- Lets a lifting eye be tightened on a hollow beam without squashing it.
- Beam: aluminium square tube, 50 mm outside, 6 mm wall.
- An M10 eye bolt passes down through both walls; its shoulder is 25 mm across, and its nut sits under the lower wall, which has an 11 mm hole.
- The upper wall may be opened up to 20 mm.
- Lifting pull: up to 1,400 N upward on an eye.
- The tightened bolt clamps with about 10 kN.
- Indoor use in a clean room, so no rust or flaking paint.
- Three a year.

If the bolt clamped both walls, its 10 kN would bend the upper one inward. The sleeve therefore stands on the inside of the lower wall and comes up through the upper one, to 1 mm above the beam's top: 50 − 6 + 1 = 45 mm long. The clamping force then runs from shoulder to nut through sleeve and lower wall alone. A flush sleeve of 44 mm would not ensure that: it shortens by 0.02 mm under 10 kN, and a tube's size strays by some tenths, so the shoulder could still press on the upper wall. The extra 1 mm is more than both together, so no sleeve has to be fitted to its own beam.

It is 16 mm outside, so the eye's 25 mm shoulder covers it and the hole round it. An 11 mm bore clears the bolt. The ring's 106 mm² carry 10 kN at 94 MPa, about half of what 316 bears before it yields. This steel also stays clean without paint.

Turning from bar, then parting off and facing, gives square ends, so the eye stands upright.

CAD program (CadQuery, mm):

```python
"""Eye sleeve. Keeps the eye bolt from crushing its beam"""

import cadquery as cq

BEAM = 50
BEAM_WALL = 6
SLEEVE_D = 16
SLEEVE_PROUD = 1  # more than the tube's size strays, so that the eye's shoulder stays off the upper wall
M10_CLEAR = 11

d = SLEEVE_D
bore = M10_CLEAR
length = BEAM - BEAM_WALL + SLEEVE_PROUD

sleeve = cq.Workplane("XY").circle(d / 2).circle(bore / 2).extrude(length)

result = sleeve
```
